A welding supply sits in a folded steel chassis, 364 mm long, that still lacks its top and front. This part closes both and must lift off for service. From the middle of the chassis's underside, with y to the rear and z up, its front lip has its outer face at y -89 and is 18 mm high, and its rear wall has its outer face at y 89 and is 300 mm high. Both are powder-coated. M3 threads wait at x -148, 7 and 162, in the lip at z 9 and in the wall at z 293. At the left end a control panel laps over and needs two M3 threads in the front, at x -175, z 60 and 167. The part needs an earth stud of its own, inside the top. Outside height is at most 305 mm. There are 200 a year.

Top and front can be one sheet with two bends: a full front wall, the top, and an 18 mm lip that hooks over the chassis's rear wall. Lifted off, it opens the supply from above and from the front at once. Nothing heavy rests on it, so 1 mm DC01 is enough; steel also gives the case a good earth.

The top is at 303 mm, so there are 2 mm between its underside and the rear wall's edge. Across the depth, the coat counts. Two painted faces meet at the front and two at the back, so I give the rear lip 0.3 mm of room; without it the coated cover would have to be forced on.

Six 4 mm holes pass the M3 screws. The two threads for the control panel are clinch nuts, since 1 mm of sheet can't hold a thread. The earth stud's spot is masked from the white powder. Laser cutting and folding need no tool of their own at 200 a year.

The part in CadQuery (millimetres):

```python
"""Supply cover."""

import cadquery as cq

CASE_L, CASE_D, CASE_H, SHEET, SHEET_R = 364, 180, 303, 1, 1
CASE_LIP = 18
COATS = 0.3
CASE_HOLE = 4
CASE_SCREW_X, CASE_SCREW_IN, BEZEL_SCREW_X, BEZEL_SCREW_Z = (-148, 7, 162), 9, -175, (60, 167)
CLINCH_HOLE = 4.2
LID_EARTH_AT = (130, 30)

y = CASE_D / 2
back = y + COATS
bend = SHEET_R + SHEET

# The section of the bent sheet
p = (
    cq.Workplane("YZ")
    .moveTo(back, CASE_H - CASE_LIP)
    .lineTo(back, CASE_H - bend)
    .tangentArcPoint((back - bend, CASE_H), relative=False)
    .lineTo(-y + bend, CASE_H)
    .tangentArcPoint((-y, CASE_H - bend), relative=False)
    .lineTo(-y, 0)
    .lineTo(-y + SHEET, 0)
    .lineTo(-y + SHEET, CASE_H - bend)
    .tangentArcPoint((-y + bend, CASE_H - SHEET), relative=False)
    .lineTo(back - bend, CASE_H - SHEET)
    .tangentArcPoint((back - SHEET, CASE_H - bend), relative=False)
    .lineTo(back - SHEET, CASE_H - CASE_LIP)
    .close()
    .extrude(CASE_L / 2, both=True)
)

# Case screws and bezel screws in the front
front_plane = cq.Workplane("XZ", origin=(0, -y, 0))
p = (
    p.copyWorkplane(front_plane)
    .pushPoints([(x, CASE_SCREW_IN) for x in CASE_SCREW_X])
    .circle(CASE_HOLE / 2)
    .cutBlind(-SHEET)
    .copyWorkplane(front_plane)
    .pushPoints([(BEZEL_SCREW_X, z) for z in BEZEL_SCREW_Z])
    .circle(CLINCH_HOLE / 2)
    .cutBlind(-SHEET)
)

# Case screws in the back lip
p = (
    p.copyWorkplane(cq.Workplane("XZ", origin=(0, back, 0)))
    .pushPoints([(x, CASE_H - CASE_SCREW_IN - SHEET) for x in CASE_SCREW_X])
    .circle(CASE_HOLE / 2)
    .cutBlind(SHEET)
)

# Earth screw in the top
p = (
    p.copyWorkplane(cq.Workplane("XY", origin=(0, 0, CASE_H)))
    .pushPoints([LID_EARTH_AT])
    .circle(4 / 2)
    .cutBlind(-SHEET)
)

result = p
```
